The last gear of a model truck's gearbox turns the output shaft, and 200 are needed a year. Its mate is a hardened steel idler with 28 teeth of module 0.6, 6.4 mm wide, on an axis 24 mm away. Measured from the middle of the idler's face, the shaft's bearings begin 6 mm to either side, and between them the shaft is 6.48 mm thick and has a 2.05 mm cross hole 3.7 mm to one side for a dowel pin 2 mm thick and 10 mm long; the case leaves 33.6 mm of diameter. It runs in grease at 850 rpm with 1 N m, or 2.5 N m if the truck's clutch is set too tight.

The centre distance fixes the tooth count: 2 x 24 / 0.6 - 28 = 52. That gives a 32.4 mm tip circle, inside the case's 33.6 mm.

The pin needs a hub beside the teeth, and there are only 12 mm between the bearings. So the toothed part is set off to one side, from -3.8 to +1.8 mm, and still covers 5 mm of the idler's face. A 10 mm hub fills the space up to 5.6 mm. Its cross hole clears the toothed disc by 0.9 mm, and the pin ends flush with the hub. The pin must sit fast in the gear and slip through the shaft. A dowel pin is ground to m6, 2.002 to 2.008 mm, so the hole is 2 H7 (2.000 to 2.010 mm), lapped to size after hardening, and the pin is set in it with retaining compound. A 1.98 mm hole would hold the pin by its press fit alone, but even 0.022 mm of interference stresses the hub to 210,000 x 0.022 / 2 = 2,310 MPa, while hardened 42CrMo4 yields at about 1,500 MPa, so the hub might crack. In the H7 hole the interference is 0.008 mm at most, which gives 840 MPa.

At 2.5 N m the pin shears with 2,500 / 6.5 = 385 N at each side, or 122 MPa.

The mate is hardened, so this is 42CrMo4 too: turned, hobbed and hardened, with the bore ground. Six 6 mm holes in the web save about 7 g.

The part in FreeCAD (millimetres):

```python
"""Output gear."""

import FreeCAD as App
import Part
from FreeCAD import Vector
from math import acos, cos, degrees, pi, radians, sin, tan

SIDES = (-1, 1)
SHOULDER_D = 6.5
PIN_D = 2
MODULE = 0.6
OUTPUT_TEETH = 52
BACKLASH = 0.06
X = Vector(1, 0, 0)
Z = Vector(0, 0, 1)


def polar(r, angle, z=0):
    return Vector(r * cos(radians(angle)), r * sin(radians(angle)), z)


def ring_of(r, count, start=0, z=0):
    return [polar(r, start + 360 * k / count, z) for k in range(count)]


def flank(module, teeth, shift, backlash):
    """(radius, half the tooth's angle) from root to tip of a 20 degree involute. The root lies outside the base circle."""
    pitch = module * teeth / 2
    base, root, tip = pitch * cos(radians(20)), pitch - module * (1.25 - shift), pitch + module * (1 + shift)
    involute = lambda r: tan(acos(base / r)) - acos(base / r)
    half = (module * (pi / 2 + 2 * shift * tan(radians(20))) - backlash) / (2 * pitch) + involute(pitch)
    return [(r, degrees(half - involute(r))) for r in (root, (root + tip) / 2, tip)]


def gear_outline(teeth, shift, z):
    points = flank(MODULE, teeth, shift, BACKLASH)
    (root, a1), (tip, a3) = points[0], points[-1]
    edges = []
    for k in range(teeth):
        at = 360 * k / teeth
        rising, falling = [[polar(r, at + s * a, z) for r, a in points] for s in SIDES]
        edges.append(Part.Arc(*rising).toShape())
        edges.append(Part.LineSegment(polar(tip, at - a3, z), polar(tip, at + a3, z)).toShape())
        edges.append(Part.Arc(*reversed(falling)).toShape())
        edges.append(Part.LineSegment(polar(root, at + a1, z), polar(root, at + 360 / teeth - a1, z)).toShape())
    return Part.Face(Part.Wire(edges))


OUTPUT_PIN, OUTPUT_FACES = 3.7, (-3.8, 1.8)
thickness = OUTPUT_FACES[1] - OUTPUT_FACES[0]

gear = gear_outline(OUTPUT_TEETH, 0, OUTPUT_FACES[0]).extrude(Z * thickness)

hub = Part.makeCylinder(5, 5.6 - OUTPUT_FACES[1], Vector(0, 0, OUTPUT_FACES[1]))
hub = hub.makeChamfer(0.2, [e for e in hub.Edges if abs(e.CenterOfMass.z - 5.6) < 1e-4])
gear = gear.fuse(hub).removeSplitter()

gear = gear.cut(Part.makeCylinder(SHOULDER_D / 2, 20, Vector(0, 0, -10)))
gear = gear.cut(Part.makeCylinder(PIN_D / 2, 12, Vector(6, 0, OUTPUT_PIN), -X))  # H7, lapped after hardening; retaining compound holds the pin
for p in ring_of(9, 6, 30, OUTPUT_FACES[0] - 1):  # to save weight
    gear = gear.cut(Part.makeCylinder(3, thickness + 2, p))

result = gear
Part.show(result)
```
